- A loose table on the floor of an ultrasonic test tank. It lifts small test pieces into the probe's working height.
- Test pieces: angles up to 240 mm long and 40 mm wide, up to 5 kg.
- Height of the table: about 200 mm above the floor. The water is 506 mm deep.
- It must stand steadily on a painted steel floor without being fixed, and be lifted out by hand.
- The table may sag by 1 mm at most under the piece.
- Permanently in water; 300 a year.

One bent strip does the whole job: a table, two legs and two feet, with no joints to trap water or work loose. It is cut by laser from 4 mm sheet, 160 mm wide, and bent four times with a 4 mm inside radius.

The table is 368 mm long, which leaves room to place a 240 mm piece, and its top is 204 mm above the floor. The feet turn outward to a length of 500 mm, so the stand is much longer than it is high. They also spread the load on the paint.

Taken as a plain beam, the table sags 0.8 mm under 5 kg in its middle, with about 10 MPa of stress.

5052 stands up well to water; it is anodised as well. The sheet must be ordered soft, in temper O, which bends to the 4 mm radius without cracking and bears 10 MPa easily. In the harder temper H32 it would want about 6 mm. It is also light enough to lift out by hand. Left sharp, its cut edges and corners would cut hands and scratch the floor's paint, so they are broken by 0.5 mm all round before it is anodised.

CAD program (OpenSCAD, mm):

```openscad
// Specimen stand.

$fn = 96;

STAND_T = 4;
STAND_WIDTH = 160;
EDGE_BREAK = 0.5;  // chamfer on the cut edges, which meet hands and the floor's paint
STAND = [[-250, 0], [-180, 0], [-180, 200], [180, 200], [180, 0], [250, 0]];

// Cross-section of the strip: thickness along x, width along y.
module section() {
    hull() {
        translate([EDGE_BREAK, -STAND_WIDTH / 2])
            square([STAND_T - 2 * EDGE_BREAK, STAND_WIDTH]);
        translate([0, -STAND_WIDTH / 2 + EDGE_BREAK])
            square([STAND_T, STAND_WIDTH - 2 * EDGE_BREAK]);
    }
}

// A flat length of strip along x, with its underside on y = 0.
module straight(length) {
    rotate([90, 0, 90])
        linear_extrude(length)
            section();
}

// A square bend of one thickness inside radius, centred on its axis.
module bend() {
    rotate_extrude(angle = 90)
        translate([STAND_T, 0])
            section();
}

// A flat length whose free end, at x = 0, has its edges broken too.
module foot(length) {
    hull() {
        translate([EDGE_BREAK, 0, 0])
            straight(length - EDGE_BREAK);
        translate([0, EDGE_BREAK, -STAND_WIDTH / 2 + EDGE_BREAK])
            cube([2 * EDGE_BREAK, STAND_T - 2 * EDGE_BREAK, STAND_WIDTH - 2 * EDGE_BREAK]);
    }
}

// Foot, leg and both bends of the left side.
module side() {
    translate(STAND[0])
        foot(STAND[1][0] - STAND[0][0] - 2 * STAND_T);
    translate(STAND[1] + [-2 * STAND_T, 2 * STAND_T])
        rotate(-90)
            bend();
    translate(STAND[1] + [0, 2 * STAND_T])
        rotate(90)
            straight(STAND[2][1] - STAND[1][1] - 3 * STAND_T);
    translate(STAND[2] + [STAND_T, -STAND_T])
        rotate(90)
            bend();
}

// The strip is drawn in x and y, then stood up with its width along y.
rotate([90, 0, 0])
    union() {
        side();
        mirror([1, 0, 0])
            side();
        translate(STAND[2] + [STAND_T, 0])
            straight(STAND[3][0] - STAND[2][0] - 2 * STAND_T);
    }
```
